Needed: the lever that presses a roller onto solder wire in a feeder, 60 a year.

Datum: the wire at the drive wheel; x toward the roller, y back to the mounting plate at 12, z up along the wire.
- Pivot: a 4 mm shoulder screw at x = 12, z = 22.5, free from y = 2 to 12.
- Roller: 19 mm across, at x = 9.9, z = 0, y = −4 to 3. Its axle screw is M3 and seats at y = 5.
- Spring: 5.5 mm across, at y = 7, z = 35. It pushes toward +x with up to 50 N, or 60 N with the roller open, and seats at x = 12.
- Release finger: x from 2 to 5, y from 8 to 11.8, its lower end at z = 44.5. Moving toward −x, it must open the roller.
- Stop pin: 3 mm, at x = −4.6, z = 42, y = 8 to 12; it stops the lever at 6°.
- A wire guide fills x up to 6.5 between z = 12.5 and 23.5.

The spring pushes 12.5 mm above the pivot and the roller hangs 22.5 mm below it, so 50 N becomes 28 N on the wire.

The body is an upright bar, 8 mm wide and 9.6 thick, which leaves 0.4 mm of play on the screw's shoulder. Its left edge at x = 8 passes the guide by 1.5 mm. Below z = 13 the front is cut back to y = 5, where the roller's axle seats. A 6 mm pocket, 4 mm deep, holds the spring.

The finger can only push toward −x, so a hook reaches round under it and stands up on its far side, 0.8 mm away. The hook's back meets the stop pin. It lies behind y = 8, in the finger's plane.

Beside the pivot hole, 50 N × 12.5 mm gives only about 7 MPa. Stainless 303 lets the pivot run without a bush. The lever is milled, with pivot and axle holes made in one set-up so that they are parallel.

The part in CadQuery (millimetres):

```python
"""Drive lever. The release lever's finger draws it open by its hook."""

import cadquery as cq

LEAD_IN = 0.3
WIRE_D = 0.8
ROLLER_D = 19
NIP_X = (ROLLER_D + WIRE_D) / 2
SHOULDER_D = 4
LEVER_PIVOT, LEVER_W, LEVER_TAIL, LEVER_Y, LEVER_STEP = (12, 22.5), 8, 20, (2.2, 5, 11.8), 13
LINK_Y, HOOK_X, HOOK_Z = 8, (-1, 1.2), (39.5, 48)  # the hook lies behind LINK_Y, in the release finger's plane
SPRING_Y, SPRING_Z, SPRING_POCKET = 7, LEVER_PIVOT[1] + 12.5, 6
LEVER_SEAT_X = 12


def across(y):
    """The sketch plane of a plate that stands at y: the sketch shows x and z, and the plate grows toward the front."""
    return cq.Workplane("XZ", origin=(0, y, 0))


def corner(x, z):
    """The plate's edge at this corner of its sketch."""
    return cq.selectors.NearestToPointSelector((x, (LEVER_Y[0] + LEVER_Y[2]) / 2, z))


def block(x, y, z):
    return cq.Workplane(origin=(x[0], y[0], z[0])).box(x[1] - x[0], y[1] - y[0], z[1] - z[0], centered=False)


def lever_body():
    """The spring pushes a lever's tail outward, and so its roller onto the wire."""
    (x, z), (front, step, back), half = LEVER_PIVOT, LEVER_Y, LEVER_W / 2
    top, (heel, tooth), (under, crest) = z + LEVER_TAIL, HOOK_X, HOOK_Z
    tail = [(tooth, top), (tooth, crest), (heel, crest), (heel, under), (x - half, under)]
    outline = [
        (NIP_X - half, -half), (NIP_X + half, -half), (x + half, half), (x + half, top),
        *tail, (x - half, half + 2), (NIP_X - half, 2),
    ]
    return (
        across(back).polyline(outline).close().extrude(back - front)
        .edges("|Y").edges("<Z").fillet(3)
        .edges(corner(x - half, half + 2)).fillet(5)
        .edges(corner(tooth, top) + corner(x - half, under)).fillet(3.1)
        .cut(block((0, 2 * x), (front, step), (-half, LEVER_STEP)))
        .copyWorkplane(across(front)).pushPoints([LEVER_PIVOT]).cskHole(SHOULDER_D, SHOULDER_D + 2 * LEAD_IN, 90)
        .copyWorkplane(across(step)).pushPoints([(NIP_X, 0)]).hole(3)
        .cut(cq.Workplane("YZ").moveTo(SPRING_Y, SPRING_Z).circle(SPRING_POCKET / 2).extrude(LEVER_SEAT_X))
    )


lever = lever_body().cut(
    block((HOOK_X[0], LEVER_PIVOT[0] - LEVER_W / 2), (LEVER_Y[0], LINK_Y), (LEVER_PIVOT[1], HOOK_Z[1]))
)

result = lever
```
